A small indoor robot presses each drive wheel to the floor with a sprung swing arm, and this is the arm; 400 a year serve both sides. Measured from the wheel axis, the pivot lies 160 mm behind and 40.5 mm below. There two flanged bushes, 20 mm outside with 2 mm flanges, run in a fork 30.3 mm wide. The wheel's spindle has a 74 mm seat and a flange with four M6 screws on an 88 mm circle, at 45°, on the arm's inner face. A 22 mm coil spring on a fixed upright 8 mm rod presses down 69 mm ahead of the axis, its lower end 3.5 mm below it. The arm swings 4° each way, between a pad 62 mm above the axis and a 24 mm pad round the rod, 30.5 mm below the axis. The tyre brings up to 260 N, 40 mm outboard of the arm's middle, and the drive up to 29 N m.

The arm has to hold a large spindle, a small pivot and a spring in one plane, so I mill it from 6061 and face it to 26 mm. With two 2 mm bush flanges that leaves 0.3 mm of play in the fork. Outline, both bores and the threads are cut from one side, which keeps wheel and pivot parallel.

Round the 74 mm bore stands a ring of 51 mm radius. Its 14 mm wall holds the M6 threads with 4 mm of metal on either side. The threads go right through, so one shape serves left and right. The pivot boss has 4 mm round its bushes.

The nose carries the spring in a pocket 22.5 mm wide and 3 mm deep, cut with the arm on edge. The rod passes through a 17 mm hole: the swing shifts the nose about 3 mm, and 4.5 mm is free. The nose's underside slopes by 4°, so it lands flat on the lower pad.

CAD program (build123d, mm):

```python
"""Carrier. The swing arm, alike on both sides. Its x runs backward and its y up, from the floor under the wheel axis; the axis itself is at y = 82.5. The spring stands in a pocket of its nose, whose underside lies flat on the lower pad at the end of the swing."""

import math
from build123d import *

DOWN = (0, 0, -1)
FORE = (0, -1, 0)
PITCH = {3: 0.5, 4: 0.7, 5: 0.8, 6: 1, 8: 1.25}
WHEEL_D = 165
AXLE_Z = WHEEL_D / 2
PIVOT_Y, PIVOT_Z, SWING = 160, 42, 4
CARRIER_T, CARRIER_R, CARRIER_BOSS_R, CARRIER_FILLET, CARRIER_TIP, NOSE_Y, NOSE_Z = 26, 51, 14, 6.5, 2, -84, 82
SPRING_Y = -69
SPRING_D = 22
SPRING_POCKET = (SPRING_D + 0.5, 3)
ROD_HOLE = 17
DROOP_Z = 52
BUSH = (16, 20, 12)
FLANGE_PCD = 88
SPINDLE_D = 74


def ring(pcd, count, start=0):
    return [(pcd / 2 * math.cos(a), pcd / 2 * math.sin(a)) for a in (math.radians(start + 360 * k / count) for k in range(count))]


def lifted(spots, z, dx=0, dy=0):
    return [(x + dx, y + dy, z) for x, y in spots]


def facing(point, normal):
    return Plane(point, z_dir=normal).location


def tapped(size, points, along, depth, blind=False):
    return [{"at": p, "along": along, "tap": size, "depth": depth, "blind": blind} for p in points]


def drill(holes):
    """Sinks these holes into the part that is being built. Under a blind thread the tap drill runs three pitches on."""
    base = (Align.CENTER, Align.CENTER, Align.MIN)
    for h in holes:
        r, lead = h.get("tap", h.get("d")) / 2, 1
        with Locations(facing(Vector(h["at"]) - Vector(h["along"]) * lead, h["along"])):
            Cylinder(r, h["depth"] + lead * (1 if h.get("blind") else 2), align=base, mode=Mode.SUBTRACT)
            if h.get("blind"):
                Cylinder(r - PITCH[h["tap"]] / 2, lead + h["depth"] + 3 * PITCH[h["tap"]], align=base, mode=Mode.SUBTRACT)
            if "countersink" in h:
                Cone(h["countersink"] / 2 + lead, r, h["countersink"] / 2 + lead - r, align=base, mode=Mode.SUBTRACT)


def swung(y, z, angle):
    """Where a swing of the carrier by this angle brings that point; a positive one lowers the wheel."""
    pivot = Vector(PIVOT_Y, PIVOT_Z)
    return pivot + (Vector(y, z) - pivot).rotate(Axis.Z, angle)


FLANGE_BOLTS = ring(FLANGE_PCD, 4, 45)
CARRIER_TAPS = tapped(6, lifted(FLANGE_BOLTS, CARRIER_T, 0, AXLE_Z), DOWN, CARRIER_T)
CARRIER_BORES = [(SPINDLE_D, (0, AXLE_Z)), (BUSH[1], (PIVOT_Y, PIVOT_Z))]

axle, pivot = Vector(0, AXLE_Z), Vector(PIVOT_Y, PIVOT_Z)
under = (pivot - axle).normalized().rotate(Axis.Z, -math.degrees(math.acos((CARRIER_R - CARRIER_BOSS_R) / (pivot - axle).length)))
chin, throat = (swung(y, DROOP_Z, -SWING) for y in (NOSE_Y - 2, 0))
back = PIVOT_Z + CARRIER_BOSS_R
with BuildPart() as p:
    with BuildSketch() as s:
        Polygon((chin.X, NOSE_Z), chin, throat, (throat.X, NOSE_Z), align=None)
        Polygon(axle + under * CARRIER_R, pivot + under * CARRIER_BOSS_R, (PIVOT_Y, back), (0, back), align=None)
        for centre, r, seam in ((axle, CARRIER_R, -45), (pivot, CARRIER_BOSS_R, 180)):  # each circle starts inside the arm
            with Locations(Location(centre, seam)):
                Circle(r)
        fillet([v for v in s.vertices() if abs((Vector(v) - axle).length - CARRIER_R) < 0.01 and v.Y > PIVOT_Z], CARRIER_FILLET)
        fillet(s.vertices().group_by(Axis.X)[0], CARRIER_TIP)
        for d, spot in CARRIER_BORES:
            with Locations(spot):
                Circle(d / 2, mode=Mode.SUBTRACT)
    extrude(amount=CARRIER_T)
    chamfer([e for e in p.edges().filter_by(GeomType.CIRCLE) if any(abs(2 * e.radius - d) < 0.01 for d, _ in CARRIER_BORES)], 0.5)
    for d, depth in (SPRING_POCKET, (ROD_HOLE, NOSE_Z - DROOP_Z)):
        with BuildSketch(Plane((SPRING_Y, NOSE_Z, CARRIER_T / 2), z_dir=FORE)):
            Circle(d / 2)
        extrude(amount=depth, mode=Mode.SUBTRACT)
    drill(CARRIER_TAPS)

result = p.part
```
